Behind the pump box's face, lamps on a circuit board light two digits and three touch keys. Light must not stray from one window to the next.

Datum: the face's centre, x right, y up.

- In front: a thin diffuser, 25 mm wide, from y = -52 to 39.5, corners 3 mm.
- Behind: the board, 4.4 mm from the diffuser. The part fills this gap.
- Around: an opening in the case 0.2 mm larger than the diffuser on each side. An 8 mm round relief at (0, 38.5) widens it at the top edge for the part's gate scar.
- Digits: centres at (±5.6, 28.3), seven segments each, leaning 8°. Segments are 1.6 mm wide, 5.3 mm long across and 5.7 mm upright, at ±3.5 and ±7.4 mm from the centre.
- Keys: rings 17.3 mm outside, at x = 0 and y = 2.8, -18.8 and -40.4. A 7 mm touch spring stands in the middle of each.

No load but the board's light clamping. 30,000 a year.

Each lamp needs its own shaft from board to diffuser, so the part is a 4.4 mm block with one opening per window: fourteen slots and three round wells. It is moulded in white ABS, whose walls throw light forward instead of soaking it up.

The slots match the segments at the board's side and narrow slightly toward the face, as the 1° draft needs. The wells are 18.3 mm across at the board and 18.1 mm at the face, so the key rings are lit to their outer edge and the springs stand free in the middle. At least 3.3 mm of plastic remains between wells.

Beside and above the round wells the block would be thick and would sink. Seven blind holes, 4.6 mm across, core it out from the board's side. They stop 1.4 mm short of the front, so no light leaks through them.

The outline is the diffuser's, and passes through the case's opening. The gate sits in the middle of the top edge, where the relief clears its scar.

CAD program (OpenSCAD, mm):

```openscad
// Light box. Keeps each lamp's light to its own window, and houses the touch springs.
// x and y are the face's; z = 0 is the part's front, against the diffuser, and the board is at z = -4.4.

$fn = 96;

DRAFT = 1;
KEY_D = 17.3;
KEY_MIDDLE = -18.8;
KEY_PITCH = 21.6;
KEYS = [for (k = [1, 0, -1]) [0, KEY_MIDDLE + k * KEY_PITCH]];
DIGIT_Y = 28.3;
DIGIT_PITCH = 11.2;
DIGIT_HALF_W = 3.5;
DIGIT_HALF_H = 7.4;
DIGIT_SLANT = 8;
SEGMENT_W = 1.6;
BAR_L = 5.3;
POST_L = 5.7;
GUIDE_W = 25;
GUIDE_BOTTOM = -52;
GUIDE_TOP = 39.5;
GUIDE_R = 3;
LIGHT_BOX_T = 4.4;
RIB_T = 1.4;
SPRING_D = 4.6;
SPRINGS = concat(
    [for (x = [-8.5, 8.5], k = [-1, 1, 3]) [x, KEY_MIDDLE + k * KEY_PITCH / 2]],
    [[0, KEY_MIDDLE + 1.6 * KEY_PITCH]]
);
eps = 0.01;


// A core pin that is d across at the back of the box, and narrows toward end.
module core_pin(d, end) {
    translate([0, 0, -LIGHT_BOX_T - eps])
        cylinder(
            h = end + LIGHT_BOX_T + eps,
            r1 = d / 2 + eps * tan(DRAFT),
            r2 = d / 2 - (end + LIGHT_BOX_T) * tan(DRAFT)
        );
}

// The rounded outline, full size at the front and narrower at the back.
module guide_body() {
    hull()
        for (x = [-GUIDE_W / 2 + GUIDE_R, GUIDE_W / 2 - GUIDE_R],
             y = [GUIDE_BOTTOM + GUIDE_R, GUIDE_TOP - GUIDE_R])
            translate([x, y, -LIGHT_BOX_T])
                cylinder(h = LIGHT_BOX_T, r1 = GUIDE_R - LIGHT_BOX_T * tan(DRAFT), r2 = GUIDE_R);
}

module segment_window(length) {
    hull()
        for (side = [-1, 1])
            translate([side * (length - SEGMENT_W) / 2, 0, 0])
                core_pin(SEGMENT_W, eps);
}

// The segments a to g of both digits.
module segment_windows() {
    lean = tan(DIGIT_SLANT);
    grid = [[0, 1], [1, 0.5], [1, -0.5], [0, -1], [-1, -0.5], [-1, 0.5], [0, 0]];
    for (x = [-DIGIT_PITCH / 2, DIGIT_PITCH / 2], g = grid)
        translate([x + g[0] * DIGIT_HALF_W + g[1] * DIGIT_HALF_H * lean, DIGIT_Y + g[1] * DIGIT_HALF_H, 0])
            rotate([0, 0, g[0] != 0 ? 90 - DIGIT_SLANT : 0])
                segment_window(g[0] != 0 ? POST_L : BAR_L);
}


difference() {
    guide_body();
    segment_windows();
    for (p = KEYS)
        translate(p) core_pin(KEY_D + 1, eps);
    for (p = SPRINGS)
        translate(p) core_pin(SPRING_D, -RIB_T);
}
```
